A robot's column turns ±185° on a hollow reducer, and a 54 mm cable conduit rises through the middle; this part keeps the reducer's oil away from it. Heights count from the lower face of the reducer's fixed carrier, whose 110 mm bore runs up to 101 mm. From 39.5 to 89 mm this bore is open at the sides, and two discs with 118 mm holes circle there, 3 mm off centre. Above the bore a gear with a 110 mm bore spins up to 159 mm, a 105 x 130 x 12 mm shaft seal in the column sits from 161.3 to 173.3 mm, and the column's roof, with a 100 mm hole, begins at 173.3 mm. The part stands still with the carrier and enters from below, where 124 mm is free; the seal is later lowered over it and rubs at 0.1 m/s, and 100 parts are needed a year.

The tube has to be oil-tight in the carrier, clear of the gear and smooth under the seal. It is turned from S355 precision tube, and the two fits are ground.

The lowest 38 mm is a press land with 0.09 mm of interference. Its hoop stress is at most 210,000 x 0.09 / 110 = 172 MPa. Above it the tube is slightly under 110 mm, guides itself in and clears the discs by 59 - 3 - 55 = 1 mm. The land's top 2 mm taper to 109.94 mm, since a square step of 0.075 mm there could shave the carrier's bore and let oil past; 36 mm keep the full press. A collar, 118 mm across and 3 mm thick, stops it against the carrier's face.

From 101 mm up the outside steps down to 105 mm. The seal's track therefore passes the carrier's bore without being scratched, and the gear runs 2.5 mm clear. The last 6 mm taper to 99.5 mm, so the seal's lip slides on without folding. The top ends at 172.8 mm, 0.5 mm below the roof.

The 96 mm bore gives the conduit 21 mm all round and leaves a 4.5 mm wall under the seal.

CAD program (OpenSCAD, mm):

```openscad
// A1 cable tube.

$fn = 360;

nose = 12;  // length of the spigot
length = 105;  // from the seat to the output face
bore = 110;
ball = [120, 150, 16];  // bore, outside and width of the two ball bearings of its centre gear

GEAR_WIDTH = 12;
GEAR_PLAY = 0.3;

// Where they begin: one in the carrier, the other in the casting over the gear.
ball_z = [nose + 1 - ball[2], nose + 2 * GEAR_WIDTH + 2];

PASSAGE = 96;  // bore of the cable tube
TUBE_SEAL = [105, 130, 12];  // DIN 3760
TUBE_COLLAR = [4, 3];

SEAL_Z = ball_z[1] + ball[2] + GEAR_PLAY + 2;
TUBE_LAND = [0.09, 38];
SEAL_LEAD = [2.75, 6];
LAND_LEAD = 2;  // the land's top tapers to the pilot, so that it doesn't shave the carrier's bore

// From the collar up: the land and its taper, the pilot in the carrier, and the seal's track, which passes hub and centre gear untouched, with its lead-in.
module tube_profile() {
    press = TUBE_LAND[0];
    land = TUBE_LAND[1];
    drop = SEAL_LEAD[0];
    lead = SEAL_LEAD[1];
    wide = TUBE_COLLAR[0];
    high = TUBE_COLLAR[1];
    r = bore / 2;
    track = TUBE_SEAL[0] / 2;
    pilot = length + ball_z[0] - 1;
    end = length + SEAL_Z + TUBE_SEAL[2] - 0.5;

    polygon([
        [PASSAGE / 2, -high],
        [r + wide, -high],
        [r + wide, 0],
        [r + press / 2, 0],
        [r + press / 2, land - LAND_LEAD],
        [r - 0.03, land],
        [r - 0.03, pilot - 2],
        [track, pilot],
        [track, end - lead],
        [track - drop, end],
        [PASSAGE / 2, end]
    ]);
}

module cable_tube() {
    rotate_extrude() tube_profile();
}

cable_tube();
```
